A pointer on the front of an outdoor circuit breaker shows whether its contacts are open or closed, and needs a scale to be read against. Its tip turns at a radius of 58.5 mm about a shaft that comes out of the beam's flat front wall; it stands 22° to the right of vertical when open and 38° to the left when closed, and its back runs 5 mm in front of the wall. From the shaft's axis the flat wall reaches 120 mm up and 113 mm to the left, there is sun and rain but no load, and 300 scales are needed a year.

The pointer needs a tick and a symbol for each end of its swing, so the scale is a plain sheet, 113 x 55 mm with 9 mm corners, that sits above the shaft. I cut it from 1 mm aluminium 5052-H32 and paint it. It leaves 4 mm of air behind the pointer. Glue holds it, as it bears no load, and so the beam's wall needs no more holes that could let in rain.

Each tick points at the shaft, one at 22° right and one at 38° left. Both run from 57 to 65 mm above the axis, not along an arc, so they fit along the plate's straight lower edge. The pointer ends 3 mm short of the open tick and 14 mm short of the closed one, and points at each.

The ticks are engraved, 0.3 mm wide and deep, so they remain when the paint weathers.

Ticks alone don't tell open from closed, and a closed breaker could be taken for an open one. So there is an O above the open tick and an I above the closed one, from 70 to 90 mm above the axis, with strokes 3 mm wide, engraved as deep as the ticks and filled with white paint, which stands out from the plate's green. Each is centred straight above its tick, as the I would run off the plate if it lay further out on the tick's line.

The model, in build123d:

```python
"""Position plate. Its origin is the pointer's axis; a tick and a symbol mark each end of the swing."""

from math import atan2, cos, degrees, dist, radians, sin
from build123d import *

def polar(radius, angle, centre=(0, 0)):
    return centre[0] + radius * cos(radians(angle)), centre[1] + radius * sin(radians(angle))


def heading(start, end):
    return degrees(atan2(end[1] - start[1], end[0] - start[0]))


LABEL_T = 1
POINTER_LEAN = 22
POSITION_PLATE, POSITION_AT = (113, 55), (4, 82)
POLE_SWING = 60
POSITION_TICKS = [[polar(rise / sin(radians(a)), a) for rise in (57, 65)] for a in (90 - POINTER_LEAN, 90 - POINTER_LEAN + POLE_SWING)]
SYMBOL_RISE, SYMBOL_H, SYMBOL_LINE = 80, 20, 3  # O for open and I for closed, filled with white paint
OPEN_AT, CLOSED_AT = [((start[0] + end[0]) / 2, SYMBOL_RISE) for start, end in POSITION_TICKS]


def panel(wide, high, radius=0, at=(0, 0), plane=Plane.XY):
    with BuildSketch(plane) as sketch:
        with Locations(at):
            RectangleRounded(wide, high, radius) if radius else Rectangle(wide, high)
    return sketch.sketch


with BuildPart() as plate:
    extrude(panel(*POSITION_PLATE, 9, POSITION_AT), LABEL_T)
    with BuildSketch(Plane.XY.offset(LABEL_T)):
        for start, end in POSITION_TICKS:
            with Locations(start):
                Rectangle(dist(start, end), 0.3, heading(start, end), align=(Align.MIN, Align.CENTER))
        with Locations(OPEN_AT):
            Circle(SYMBOL_H / 2)
            Circle(SYMBOL_H / 2 - SYMBOL_LINE, mode=Mode.SUBTRACT)
        with Locations(CLOSED_AT):
            Rectangle(SYMBOL_LINE, SYMBOL_H)
    extrude(amount=-0.3, mode=Mode.SUBTRACT)

result = plate.part
```
